The truck's plug-in contacts are rings of ten fingers that bridge a copper arm and a fixed pin, both 35 mm in diameter. Six rings per panel make 30 000 fingers a year.

Zero is the arm's end, and the pin's side counts as positive. The arm offers its 35 mm diameter from -18 to 0. In service the pin's tip stands at 25; it may arrive up to 3 off centre. An insulating bell ends at 45; at 35 its inside radius is 36.4.

Two discs, 2.28 thick, begin at 0 and 22. Their slots are 6.65 wide, with floors at radius 22, and must space the fingers and hold them lengthwise. The first disc is clamped to the arm; the second floats, held by the fingers alone. Two ring springs, 6 thick at a mean radius of 31, sit at -5 and 35 and press each finger with 30 N apiece.

A ring carries 630 A, 25 kA for 4 s and 63 kA peak. Contacts must stay closed at the peak.

A finger is a flat copper profile that touches at two places, so it is laser-cut from 6.35 plate, tumbled smooth and silver plated. The thickness leaves 0.3 in the discs' slots.

**Contacts.** One hump bears on the arm between -10 and -4, the other on the pin between 32 and 38, each close to its ring spring. At 63 kA a finger carries 6.3 kA, and its contacts are pushed apart with 4.45×10⁻⁷ × 6300² = 18 N, against 30 N from the spring.

**Section.** At the first disc's notch 7 × 6.35 = 44.5 mm² remain. There 2.5 kA is 56.2 A/mm², which in 4 s heats it by (56.2×10⁶)² × 2.1×10⁻⁸ × 4 / 3.45×10⁶ = 77 K.

**Holding.** The notches are 2.68 wide, so the discs fix the finger lengthwise within 0.2 each way. Their floors lie 1 above the first disc and 0.5 above the second, so without a pin the finger sinks only 0.5 at the second. The mouth then still measures 43, 4 more than the pin on each side. Grooves in the back seat the ring springs.

**Off centre.** On the near side, a pin that is 3 off centre lifts the ring spring at 35 by 3.1, to a radius of 37.1, which is 0.7 into the bell. The bell's designer is therefore asked to make it 1.5 larger in radius, inside and outside, which leaves the spring 0.8. On the far side the finger sinks 3 at the pin and 0.55 at the first disc. With a notch only as deep as the second, it would meet that disc once it has sunk 2.7 at the pin, and leave the arm. So the notch at 0 is 0.5 deeper, to radius 23. That leaves 0.45, of which the disc's play on its screw can take 0.25.

The model, in OpenSCAD:

```openscad
// Tulip finger. Drawn in (radius, length), with z = 0 at the arm's end. Its humps bear on the arm and on the fixed contact.
// Off that contact it sinks onto the ring, which leaves a bore of 33.7 and a mouth of 43.

$fn = 96;

SHEET = 2.28;
PLATE_6 = 6.35;
PIN_D = 35;
FINGER_T = PLATE_6;
FINGER_Y = [-15, 45];
GARTER_Y = [-5, 35];
GARTER_R = 31;
GARTER_D = 6;
TULIP_DISCS = [[0, 23], [22, 22.5]];  // cage and ring: place from the arm's end, radius of the notch's floor (the cage's is deeper, for a pin off centre)

heel = FINGER_Y[0];
tip = FINGER_Y[1];
r = PIN_D / 2;
back = GARTER_R - 1;

function xy(p) = [p[0], p[1]];
function unit(v) = v / norm(v);

// Points of an arc that rounds the corner at here.
function arc(before, here, after, radius) =
    let (
        u = unit(before - here),
        v = unit(after - here),
        half = acos(u * v) / 2,
        centre = here + unit(u + v) * radius / sin(half),
        first = here + u * radius / tan(half) - centre,
        start = atan2(first[1], first[0]),
        sweep = -sign(cross(u, v)) * (180 - 2 * half),
        steps = ceil($fn * abs(sweep) / 360)
    )
    [for (i = [0:steps]) centre + radius * [cos(start + sweep * i / steps), sin(start + sweep * i / steps)]];

// A polygon of corners [u, v] or [u, v, radius].
module outline(corners) {
    n = len(corners);
    polygon([
        for (k = [0:n - 1])
            each len(corners[k]) == 2
                ? [corners[k]]
                : arc(xy(corners[(k + n - 1) % n]), xy(corners[k]), xy(corners[(k + 1) % n]), corners[k][2])
    ]);
}

notches = [
    for (disc = TULIP_DISCS)
        each [[r + 3, disc[0] - 0.2], [disc[1], disc[0] - 0.2], [disc[1], disc[0] + SHEET + 0.2], [r + 3, disc[0] + SHEET + 0.2]]
];

// tulip 35
rotate([90, 0, 0])
    linear_extrude(height = FINGER_T, center = true)
        difference() {
            outline([
                [r + 4, heel], [r, heel + 5, 4], [r, heel + 11, 4],
                each notches,
                [r + 3, tip - 18], [r, tip - 13, 4], [r, tip - 7, 4], [r + 5, tip],
                [back, tip, 3], [back, heel, 3]
            ]);
            for (z = GARTER_Y)
                translate([GARTER_R, z])
                    circle(d = GARTER_D);
        }
```
